The inner half of a drone arm's fold joint, 1,800 a year. Datum: the tube's axis at the flat face where both halves meet. An arm tube of 35 mm outside diameter ends 6 mm behind the face; an M3 cross bolt passes 42 mm behind it. The level 8 mm hinge pin lies in the face's plane, 29 mm down, with 34.2 mm between head and clip. On it sits the other half, 16 mm wide over its bushes, beside disc springs 2.15 mm high when free, which give 2.2 kN at 1.85. A 4 mm catch pin, 20 long, sits 8 mm behind the face and 26 up; latch hooks grip its two ends, 12.4 mm apart, under a roof 33.5 up. A 10 mm cable passes 5 mm below the axis, through a grommet for a 14 mm hole in 3 mm sheet. Thrust presses the faces shut with 66 N m. The arm folds down 90°.

The joint needs strength in small sections and square, accurate bores, so it is milled from 7075-T6 and anodised. The tube's socket is masked from the anodising, because its epoxy needs bare metal, abraded and primed.

The tube goes into a closed socket, 35.2 mm in bore and 42 deep, which leaves 0.1 mm all round for epoxy. A slit collar could open under the arm's moment; this one can't. The cross bolt's 3.1 mm hole is reamed, so it sets the tube's angle.

Two cheeks, 34 mm over all, hold the pin. Their gap is 16 + 1.85 = 17.85 mm, which keeps the springs loaded. A ramp of 0.4 mm at each cheek's tip leads the free springs in. The thinner cheek is 7.15 mm: 2.2 kN at 9 mm from its root bends it to about 137 MPa. If the faces bear at the tube's axis, the pin pulls with 66 / 0.029 = 2.3 kN, or about 20 MPa beside its hole.

The catch pin is pressed into a 12 mm lug that fits between the hooks. A 3 mm web holds the grommet, and a 30 mm pocket in the face keeps the cable from being pinched.

The model, in OpenSCAD:

```openscad
// Fold fork.

$fn = 96;
eps = 0.01;

FITTED = 3.1;  // reamed for an M3 cross bolt that clocks a tube in its collar
LEAD = 0.4;  // lead-in chamfer of bores and spigots
COLLAR_D = 40;
COLLAR_FLAT = 19.2;
WAY_D = 14;
FOLD_LENGTH = 48;
FOLD_FLANGE = 17;
FOLD_FLOOR = 6;
FOLD_BOLT_X = 42;
FOLD_BORE = 35.2;  // a closed socket, with room for 0.1 of epoxy all round the tube
// a pocket in each face keeps the loom from being pinched, and a grommet guides it
FOLD_RECESS_D = 30;
FOLD_RECESS = 3;
FOLD_WAY_Z = -5;
HINGE_Z = -29;
EYE_R = 8;
FORK_W = 34;
TONGUE_W = 14;
CHIN = -HINGE_Z - COLLAR_D / 2;
PIN_D = 8;
BUSH_FLANGE = 1;
DISC_T = 0.9;
DISC_FREE = 1.25;
DISCS = 2;
DISC_SQUEEZE = 0.3;  // their drag brakes the arm as it is lowered and keeps it folded
// leads the free disc springs in between the fork's cheeks
CHEEK_RAMP = 0.4;
CHEEK_RAMP_L = 1.5;
BUSH_FACE = TONGUE_W / 2 + BUSH_FLANGE;
DISC_STACK = DISC_FREE - DISC_SQUEEZE + (DISCS - 1) * DISC_T;
LUG_W = 12;
LUG_TOP = 30.5;
LUG_COVE = 4.1;
DOWEL_D = 4;
DOWEL_Z = 26;
CATCH_X = 8;
DOWEL_PRESS = 0.02;

EYE_TIP_R = 6.5;  // upper corner of the eye
GUSSET_X = 4;  // where the 45 degree gusset leaves the eye's underside
GUSSET_EDGE = 4;  // height of the gusset's upright end

gap = 2 * BUSH_FACE + DISC_STACK;
middle = -DISC_STACK / 2;

// A hole along y, centred on the xz plane.
module cross_hole(x, z, d, w) {
    translate([x, 0, z])
        rotate([90, 0, 0])
            cylinder(d = d, h = w + 2 * eps, center = true);
}

// A collar round the tube, with a flat each side for a cross bolt.
module collar_section() {
    intersection() {
        circle(d = COLLAR_D);
        square([2 * COLLAR_FLAT, COLLAR_D + 2], center = true);
    }
}

// The collar with the latch lug above and the root of the fork below.
module flange_section() {
    offset(r = -LUG_COVE) offset(delta = LUG_COVE) {
        collar_section();
        translate([-LUG_W / 2, 0])
            square([LUG_W, LUG_TOP]);
        translate([-FORK_W / 2, -COLLAR_D / 2])
            square([FORK_W, COLLAR_D / 2]);
    }
}

// Side view of the hinge eye and its gusset, with the hinge at the origin.
module eye_section() {
    hull() {
        translate([EYE_TIP_R - EYE_R, EYE_R - EYE_TIP_R])
            circle(EYE_TIP_R);
        circle(EYE_R);
        translate([GUSSET_X - EYE_R * tan(22.5), 0])
            circle(EYE_R);
        translate([0, CHIN - GUSSET_EDGE])
            square([FOLD_FLANGE, EYE_R - CHIN + GUSSET_EDGE]);
    }
    translate([0, CHIN - GUSSET_EDGE])
        square([FOLD_FLANGE, GUSSET_EDGE + eps]);
}

// The gap for the tongue, its bushes and the disc springs, with a ramp at each cheek's tip.
module tongue_gap() {
    half = gap / 2;
    translate([0, middle, HINGE_Z - EYE_R - 1])
        linear_extrude(EYE_R + CHIN + 2)
            polygon([
                [-EYE_R - eps, -half - CHEEK_RAMP],
                [-EYE_R, -half - CHEEK_RAMP],
                [-EYE_R + CHEEK_RAMP_L, -half],
                [FOLD_FLANGE + 1, -half],
                [FOLD_FLANGE + 1, half],
                [-EYE_R + CHEEK_RAMP_L, half],
                [-EYE_R, half + CHEEK_RAMP],
                [-EYE_R - eps, half + CHEEK_RAMP]
            ]);
}

module cheeks() {
    difference() {
        translate([0, 0, HINGE_Z])
            rotate([90, 0, 0])
                linear_extrude(FORK_W, center = true)
                    eye_section();
        tongue_gap();
    }
}

// Recess in the face and socket for the tube, both about the x axis.
module bores() {
    recess = FOLD_RECESS_D / 2;
    seat = FOLD_BORE / 2;
    rotate([0, 90, 0]) {
        rotate_extrude()
            polygon([
                [0, -eps],
                [recess + LEAD, -eps],
                [recess + LEAD, 0],
                [recess, LEAD],
                [recess, FOLD_RECESS],
                [0, FOLD_RECESS]
            ]);
        rotate_extrude()
            polygon([
                [0, FOLD_FLOOR],
                [seat, FOLD_FLOOR],
                [seat, FOLD_LENGTH - LEAD],
                [seat + LEAD, FOLD_LENGTH],
                [seat + LEAD, FOLD_LENGTH + eps],
                [0, FOLD_LENGTH + eps]
            ]);
    }
}

// Socket, flange, latch lug and hinge eye.
difference() {
    union() {
        rotate([90, 0, 90])
            linear_extrude(FOLD_LENGTH)
                collar_section();
        rotate([90, 0, 90])
            linear_extrude(FOLD_FLANGE)
                flange_section();
        cheeks();
    }
    bores();
    cross_hole(FOLD_BOLT_X, 0, FITTED, 2 * COLLAR_FLAT);
    cross_hole(0, HINGE_Z, PIN_D, FORK_W);
    cross_hole(CATCH_X, DOWEL_Z, DOWEL_D - DOWEL_PRESS, LUG_W);
    translate([FOLD_RECESS - eps, 0, FOLD_WAY_Z])
        rotate([0, 90, 0])
            cylinder(d = WAY_D, h = FOLD_FLOOR - FOLD_RECESS + 2 * eps);
}
```
